Ten-pole rotor cores for a servo motor are built from sheets, two packs of 22.5 mm on each shaft, for 30,000 motors a year. The shaft's seat is 28.06 mm, with a keyway 4.05 mm wide whose floor lies 12.7 mm from the axis. Each pack carries ten bonded arc magnets, 18 mm wide with parallel sides, 32 mm inner radius and edges 1.2 mm thick, which need even spacing and a hold against 14.3 N m peak torque. The stator has twelve slots, so the two magnet rows must stand 3° apart to cancel cogging.

Both packs should come from one die, so the 3° is built into the sheet. A gap between two poles stands 1.5° off the tongue that enters the shaft's keyway. Turn one pack over and that gap stands 1.5° off the other way.

The sheet is M400-50A, 0.5 mm thick, so 45 make a pack. The strip carries bonding varnish, and a compound die cuts the keyed bore and the rim in one stroke, which keeps the poles true to the tongue.

The rim is 64 mm, to match the magnets. Ten nibs, 1.6 mm wide and 0.8 mm high, fill the gaps between them with about 0.13 mm of play on each side. They space the magnets during bonding and back up the adhesive: 14.3 N m at 32 mm is 447 N, or 22 N on each of twenty magnets. They stay below the magnets' 1.2 mm edges.

The bore is 28 mm, a 0.06 mm press. The tongue is 4 mm wide and ends 0.2 mm above the keyway's floor.

The model, in build123d:

```python
"""Rotor lamination. A gap between two poles stands half the skew off the tongue, so that a pack that is turned over gives the second row."""

from build123d import *

SHEET = 0.5
CORE_BORE = 28
TONGUE_WIDE = 4
TONGUE_R = 12.9
POLES = 10
PUNCH_CORNER = 0.4
CORE_D = 64
ROW_SKEW = 3
NIB_WIDE = 1.6
NIB_HIGH = 0.8
NIB_ANGLES = [360 * (k + 0.5) / POLES - ROW_SKEW / 2 for k in range(POLES)]

with BuildPart() as lamination:
    with BuildSketch():
        Circle(CORE_D / 2)
        with PolarLocations(CORE_D / 2, POLES, NIB_ANGLES[0]):  # nibs that space the magnets
            RectangleRounded(2 * NIB_HIGH, NIB_WIDE, PUNCH_CORNER)
        Circle(CORE_BORE / 2, mode=Mode.SUBTRACT)
        with Locations((0, TONGUE_R)):
            RectangleRounded(TONGUE_WIDE, TONGUE_WIDE, PUNCH_CORNER, align=(Align.CENTER, Align.MIN))
    extrude(amount=SHEET)

result = lamination.part
```
